Please design the spring that carries a relay's moving contact and its load current, 17 A at most. Each relay has two, which makes 200,000 a year.

All heights are from the armature's hinge line. An insulating carrier on the armature offers a flat seat with two 1.2 mm pegs, 3.8 and 7.0 mm below the hinge. A plate grips the part from 2.0 to 8.8 mm below. The contact has a 2 mm shank and 4.4 mm heads, and sits 24.3 mm below. A flexible lead of 1.5 mm² is soldered on at the top, where the carrier's wall stands behind the part up to 1.5 mm above the hinge.

With the coil on, the armature travels 0.3 mm further after the contacts meet; this must give 0.3 to 0.5 N. At rest the return spring presses each contact with about 0.26 N.

A barrier stands 4.2 mm inward of the part's centreline, and the floor is 28.3 mm below the hinge. Our works has no heat-treatment furnace.

One strip has to be both spring and conductor, which points to beryllium copper. I take it mill-hardened, because we cannot harden it ourselves, and stamp it with the grain along the blade.

The strip is 5 × 0.3 mm. Between the clamp and the contact 15.5 mm is free, so the stiffness is 3EI/L³ = 3 × 138,000 × 0.01125 / 15.5³ = 1.25 N/mm. The overtravel of 0.3 mm then gives 0.38 N. At the clamp's edge the stress is 0.38 × 15.5 / 0.075 = 79 MPa, low for a spring that works at every switching.

Two 1.3 mm holes fit the pegs and keep the blade from turning. Between their edges and the blade's sides 1.1 mm² of metal remains for the current, over a short length inside the clamp.

The top bends forward by 35 degrees. This brings the 1.8 mm eye about 1.7 mm forward of the carrier's wall, where an iron can reach it. The lower end is rounded about the contact. The contact's hole is 2.1 mm, because one of 2.0 mm would leave the 2 mm shank no clearance to enter; riveting then swells the shank to fill it.

The part in build123d (millimetres):

```python
"""Contact blade; y = 0 is where its top starts to bend, 0.8 below the hinge line."""

from build123d import *

SIDES = (-1, 1)
CLAMP_DOWN = 5.4
BLADE_PEG = 1.2
BLADE_PEG_PITCH = 3.2
BLADE_W = 5
BLADE_T = 0.3
CONTACT_ARM = 24.3
TAIL_DOWN, TAIL_L, TAIL_ANGLE, TAIL_R, EYE_D = 0.8, 4.6, 35, 1, 1.8
CONTACT_SHANK = 2


def symmetric(half):
    """An outline from its right half; a corner is x, y and perhaps a radius."""
    return half + [(-x, *rest) for x, *rest in reversed(half)]


def round_end(width, start, end):
    """Right edge of a strip with a rounded end."""
    return [(width / 2, start), (width / 2, end, width / 2 - 0.1)]


BLADE = symmetric(round_end(BLADE_W, 0, TAIL_DOWN - CONTACT_ARM - BLADE_W / 2))
BLADE_TAIL = symmetric(round_end(BLADE_W, 0, TAIL_L))
BLADE_HOLES = [(TAIL_DOWN - CONTACT_ARM, CONTACT_SHANK + 0.1)] + [
    (TAIL_DOWN - CLAMP_DOWN + s * BLADE_PEG_PITCH / 2, BLADE_PEG + 0.1) for s in SIDES]
TAIL_EYE = TAIL_L - 2


def outline(corners, holes=()):
    """A face from corners, with holes (y, diameter) on its middle line."""
    with BuildSketch() as face:
        with BuildLine():
            Polyline([corner[:2] for corner in corners], close=True)
        make_face()
        for x, y, *radius in corners:
            if radius:
                fillet(face.vertices().sort_by_distance((x, y, 0))[0], *radius)
        for y, d in holes:
            with Locations((0, y)):
                Circle(d / 2, mode=Mode.SUBTRACT)
    return face.sketch


def flange(corners, t, radius, angle=90, holes=()):
    """A bend and its leg, rising from the edge y = 0 of a sheet that lies on z = 0."""
    left, right = sorted((corners[0][0], corners[-1][0]))
    centre = Axis((0, 0, t + radius), (1, 0, 0))
    with BuildPart() as leg:
        with BuildSketch(Plane.XZ), Locations((left, 0)):
            Rectangle(right - left, t, align=Align.MIN)
        revolve(axis=centre, revolution_arc=angle)
        extrude(outline(corners, holes).rotate(centre, angle), t)
    return leg.part


with BuildPart() as blade:
    extrude(outline(BLADE, BLADE_HOLES), BLADE_T)
    add(flange(BLADE_TAIL, BLADE_T, TAIL_R, TAIL_ANGLE, [(TAIL_EYE, EYE_D)]))

result = blade.part
```
